Design the lower half of the clamp that holds a drone's arm tube at its root. Take the tube's axis as datum.

The tube is 38 mm in diameter. A matching half closes from above, and the two must pinch the tube. A flat plate lies 21.5 mm below the axis. M4 screws come down through the upper half at 23.5 mm each side and end 8.5 mm below the axis. Other M4 screws come up through the plate on the same two lines and end 13.5 to 14.5 mm below the axis. In one clamp of each tube, a 4 mm pin runs upright through the axis and stops the tube turning.

Each tube has two such clamps, 36 mm apart. At full thrust the tube bends with 58 N m, so it presses one clamp down and lifts the other with about 1.7 kN. We need 1,600 a year, for outdoor use.

The half has to seat a tube, stand on a plate and take threads from both ends. All of that is one profile with upright holes, so it is milled from 6061 plate 10 mm thick, then drilled and tapped in a jig.

The block is 56 mm wide, which leaves 4.5 mm from each screw's axis to the edge. Its upper face stops 0.3 mm short of the tube's axis, so the halves close on the tube before they meet each other.

Each M4 hole is tapped right through. The screw from above has about 8 mm of thread, the one from below up to 8 mm, and at least 5 mm stays free between their ends. The lifting force puts about 0.85 kN on each upper screw.

Pressed down, the tube bears on 38 x 10 mm: 1.7 kN / 380 mm² = 4.5 MPa. The 4 mm pin hole is drilled in every piece, so one part serves both positions.

CAD program (CadQuery, mm):

```python
"""Lower clamp."""

import cadquery as cq

FIXED_D = 38
CLAMP_W = 56
CLAMP_T = 10
CLAMP_H = 21.5
CLAMP_GAP = 0.3
CLAMP_SCREW_Y = 23.5
ROOT_PIN_D = 4


def make_root_clamp(*holes):
    """Half of a tube clamp, about the tube's axis z, with its back toward y. Holes: (distance from the middle, diameter)."""
    clamp = (
        cq.Workplane("XY", origin=(0, CLAMP_GAP, 0))
        .box(CLAMP_W, CLAMP_H - CLAMP_GAP, CLAMP_T, centered=(True, False, True))
        .cut(cq.Workplane("XY").circle(FIXED_D / 2).extrude(CLAMP_T, both=True))
        .cut(cq.Workplane("XZ").circle(ROOT_PIN_D / 2).extrude(-CLAMP_H))
    )
    for x, d in holes:
        clamp = clamp.cut(
            cq.Workplane("XZ").pushPoints([(x, 0), (-x, 0)]).circle(d / 2).extrude(-CLAMP_H)
        )
    return clamp


result = make_root_clamp((CLAMP_SCREW_Y, 4))
```
